Behind a robot's battery bay the trunk's painted shell has an opening, which needs a lid. Hire staff take it off at every battery change, and it gets knocked in transport.

x is from the mid-plane and z from the opening's lower edge. The opening is 284 mm wide and 189 high, with 10 mm radii in its upper corners; below it the shell ends. The lid must continue the shell's curved outer skin. The frame offers four M3 threads, 8 mm deep, at x ±130, z 38 and 172. Their faces lie 42 mm in front of the skin at the mid-plane, but only about 28 mm at the lower pair and 34 at the upper.

The battery's back stands 12 mm behind those faces. Warm air from the bay has to get out; behind the battery it can rise to vents in the shell, 241 to 293 mm up. Volume: 200 a year.

The lid is a 2 mm piece of the trunk's own skin, 282.4 x 188.2 mm, which leaves 0.8 mm round its sides and top. PC-ABS stands the knocks and takes the same paint as the shell. I mould it, because skin, pillars and slots can all be drawn straight backward from one tool.

Four hollow pillars reach from the skin to the frame's threads, so the screws clamp plastic against metal and don't pull on the skin. Each pillar is 11 mm across at its foot and widens by 1° of draft. The screw's head sits at the bottom of the well, over 2 mm of plastic, so a short M3 screw is enough and nothing stands out.

Six slots of 70 x 5 mm, 24 to 46 mm up, let cool air in. As it warms it rises behind the battery and leaves by the shell's vents. The middle stays clear of the battery without any further shaping.

CAD program (CadQuery, mm):

```python
"""Battery hatch. x is from the mid-plane, y runs backward and z up: the opening's lower edge is at z = 104, the threads' faces at y = 85."""

import math
import cadquery as cq

BACK = (0, 1, 0)
COVER_WALL = 2
DRAFT = 1  # degrees, on moulded covers
CLEAR = 3.4
HEAD = 5.5  # ISO 4762

# z, x0, x1, y0, y1, fullness
TORSO = (
    (-15, -100, 100, -98, 112, 4), (-8, -132, 132, -104, 119, 4), (10, -156, 156, -109, 124, 4), (45, -167, 167, -112, 127, 4),
    (110, -171, 171, -112, 127, 4), (190, -171, 171, -112, 127, 4), (240, -178, 178, -112, 127, 4), (275, -193, 193, -112, 127, 4),
    (304, -199, 199, -112, 127, 4), (345, -199, 199, -109, 123, 3.6), (385, -197, 197, -99, 112, 3.3), (406, -188, 188, -90, 103, 3.1),
    (427, -151, 151, -79, 92, 2.8), (442, -108, 108, -67, 81, 2.5), (457, -76, 76, -55, 71, 2.3), (475, -66, 66, -49, 66, 2.1),
    (505, -64, 64, -48, 64, 2),
)
TORSO_STEP, TORSO_POINTS, TORSO_DRAFT = 18, 48, 0.035
SKIRT_Z = 104
HATCH_X, HATCH_TOP = 142, 293
SIDE_X = 130
SIDE_BACK = 85
HATCH_FEET = [(x, z) for x in (-SIDE_X, SIDE_X) for z in (142, 276)]
SHELL_POST_Y = 14


def at_y(y):
    """Front view (x, z); extrudes forward."""
    return cq.Workplane("XZ", origin=(0, y, 0))


def eased(rows, step):
    """Rows at even steps, on curves that pass through the given ones and never overshoot them."""
    spans = [math.hypot(b[0] - a[0], max(abs(v - u) for u, v in zip(a[1:5], b[1:5]))) for a, b in zip(rows, rows[1:])]
    rates = [[(v - u) / h for u, v in zip(a, b)] for a, b, h in zip(rows, rows[1:], spans)]
    slopes = [rates[0], *([2 * p * q / (p + q) if p * q > 0 else 0 for p, q in zip(a, b)] for a, b in zip(rates, rates[1:])), rates[-1]]
    result, count = [], round(sum(spans) / step)
    for i in range(count + 1):
        s, k = i * sum(spans) / count, 0
        while k < len(spans) - 1 and s > spans[k]:
            s, k = s - spans[k], k + 1
        t, h = s / spans[k], spans[k]
        ends = zip(rows[k], rows[k + 1], slopes[k], slopes[k + 1])
        result.append([(1 - t) ** 2 * ((1 + 2 * t) * a + t * h * p) + t * t * ((3 - 2 * t) * b + (t - 1) * h * q) for a, b, p, q in ends])
    return result


def girth(row):
    """Points round one section: fullness 2 is an ellipse, 6 nearly square."""
    z, x0, x1, y0, y1, fullness = row
    points = []
    for k in range(TORSO_POINTS):
        angle = math.tau * (k / TORSO_POINTS + 0.125)
        c, s = math.cos(angle), math.sin(angle)
        r = (abs(c) ** fullness + abs(s) ** fullness) ** (-1 / fullness)
        y = (y1 if s > 0 else -y0) * r * s
        x = (x0 + x1) / 2 + ((x1 - x0) / 2 - TORSO_DRAFT * (abs(y) - SHELL_POST_Y - 3)) * r * c
        points.append(cq.Vector(x, y, z))
    return points


def skin(wall=0):
    """The smooth solid through the torso's rows or, with a wall, the room inside it."""
    net = [girth(row) for row in eased(TORSO, TORSO_STEP)]
    if wall:
        inner = []
        for below, ring, above in zip(net[:1] + net, net, net[1:] + net[-1:]):
            normals = [(after - before).cross(b - a).normalized() for before, after, a, b in zip(ring[-1:] + ring, ring[1:] + ring, below, above)]
            inner.append([p - n * wall for p, n in zip(ring, normals)])
        bottom, top = TORSO[0][0] - 0.3, TORSO[-1][0] + 0.3
        net = [[cq.Vector(p.x, p.y, bottom) for p in inner[0]], *inner[1:-1], [cq.Vector(p.x, p.y, top) for p in inner[-1]]]
    rings = [cq.Edge.makeSpline(ring, periodic=True, parameters=list(range(len(ring) + 1))) for ring in net]
    return cq.Solid.makeLoft([cq.Wire.assembleEdges([ring]) for ring in rings])


def cones(y, d, reach):
    """Drafted pins that widen backward from each of the hatch's feet."""
    wide = d / 2 + reach * math.tan(math.radians(DRAFT))
    return cq.Compound.makeCompound(
        [cq.Solid.makeCone(d / 2, wide, reach, cq.Vector(x, y, z), cq.Vector(*BACK)) for x, z in HATCH_FEET]
    )


panel = (
    at_y(140)
    .center(0, (SKIRT_Z + HATCH_TOP - 0.8) / 2)
    .rect(2 * (HATCH_X - 0.8), HATCH_TOP - 0.8 - SKIRT_Z)
    .extrude(100)
    .edges("|Y")
    .fillet(9.2)
)

# Pillars from each foot out into the wall of the skin
bosses = cq.Workplane(obj=cones(SIDE_BACK, 11, 45)).intersect(skin(COVER_WALL / 2))

# For the sunk screws that hold the cover's bosses to the metal under them
screw_holes = at_y(SIDE_BACK + COVER_WALL).pushPoints(HATCH_FEET).circle(CLEAR / 2).extrude(COVER_WALL + 0.5)
screw_wells = cones(SIDE_BACK + COVER_WALL, HEAD + 0.8, 45)

slots = at_y(140).center(0, 139).rarray(90, 11, 2, 3).slot2D(70, 5).extrude(30)

result = (
    cq.Workplane(obj=skin())
    .cut(skin(COVER_WALL))
    .intersect(panel)
    .union(bosses)
    .cut(screw_holes)
    .cut(screw_wells)
    .cut(slots)
)
```
